The touch screen on a disinfection robot needs a front frame that holds the glass and closes the housing. The datum is the centre of the glass's front face.

- Glass: 232 x 144 x 3 mm, corners 8 mm, to be bonded in flush so that it can be wiped.
- Display body behind the glass: 216 x 132 mm, 12 mm deep.
- Rear housing: its rim is 272 x 172 mm with 29 mm corners, 14 mm behind the datum.
- Four 2.9 mm tapping screws come from behind at x = ±122, y = ±56, and reach 9 mm past that rim.
- The screen leans back 20 degrees. People lean on it with up to 100 N straight down.
- Mist settles on it; it is wiped daily.
- 100 a year.

No screws should show at the front, so they come from behind into bosses inside the frame. At 100 a year I print it in PA12 and paint it grey.

The frame is 274 x 174 mm and 14 mm deep, 1 mm proud of the rear housing all round, with 3 mm side walls and an 8 mm round on the front edge for wiping. The glass lies in a recess 3.2 mm deep with 0.6 mm of play. The depth is the glass's 3 mm and 0.2 mm of adhesive under it: in a recess only as deep as the glass is thick, the glass would stand 0.2 mm proud of the face. That leaves 1.8 mm of ledge under it. Behind it a ledge nearly 6 mm wide carries the bond. The opening, 222 x 134 mm, clears the display body by 3 mm at the sides and 1 mm above and below.

Four 8 mm bosses have 2.3 mm pilot holes, 10 mm deep, so the screws don't bottom. Of the 100 N, 94 N acts along the screen, about 24 N a screw. The rest presses the frame onto the housing.

The part in FreeCAD (millimetres):

```python
"""Screen bezel."""

import FreeCAD as App
import Part
from FreeCAD import Vector

SIDES = (1, -1)


def grid(centre, a, b):
    """The corners of a rectangle a by b."""
    return [(centre[0] + i * a / 2, centre[1] + j * b / 2) for j in SIDES for i in SIDES]


PRINT_T = 3
SCREEN_W = 274
SCREEN_H = 174
SCREEN_R = 30
BEZEL_T = 14
GLASS_W = 232
GLASS_H = 144
GLASS_T = 3
BOND = 0.2  # adhesive under the glass
BEZEL_FIX = grid((0, 0), 244, 112)


def rounded_plate(w, h, r, top, t):
    """A centred plate with round corners, t thick below the level top."""
    box = Part.makeBox(w, h, t, Vector(-w / 2, -h / 2, top - t))
    corners = [e for e in box.Edges if abs(e.Vertexes[0].Z - e.Vertexes[1].Z) > 0.001]
    return box.makeFillet(r, corners)


def fillet_top(shape, r, top):
    """Round the edges that lie at the level top."""
    return shape.makeFillet(r, [e for e in shape.Edges if abs(e.CenterOfMass.z - top) < 0.001])


def bosses(shape, d, points, height, z):
    """Round bosses that stand on a plane."""
    return shape.fuse([Part.makeCylinder(d / 2, height, Vector(a, b, z)) for a, b in points])


def holes(shape, d, points, depth, z):
    """Round holes from a plane."""
    return shape.cut([Part.makeCylinder(d / 2, depth, Vector(a, b, z)) for a, b in points])


def make_bezel():
    bezel = fillet_top(rounded_plate(SCREEN_W, SCREEN_H, SCREEN_R, 0, BEZEL_T), 8, 0)
    room_top = -GLASS_T - 2
    room = rounded_plate(SCREEN_W - 2 * PRINT_T, SCREEN_H - 2 * PRINT_T, SCREEN_R - PRINT_T, room_top, BEZEL_T)
    bezel = bezel.cut(fillet_top(room, 3, room_top))
    # the glass lies flush on its adhesive
    bezel = bezel.cut(rounded_plate(GLASS_W + 1.2, GLASS_H + 1.2, 8, 0, GLASS_T + BOND))
    bezel = bezel.cut(rounded_plate(GLASS_W - 10, GLASS_H - 10, 4, 0, BEZEL_T))
    bezel = bosses(bezel, 8, BEZEL_FIX, BEZEL_T - GLASS_T - 1, -BEZEL_T)
    bezel = holes(bezel, 2.3, BEZEL_FIX, BEZEL_T - GLASS_T - 1, -BEZEL_T)
    return bezel.removeSplitter()


result = make_bezel()
Part.show(result)
```
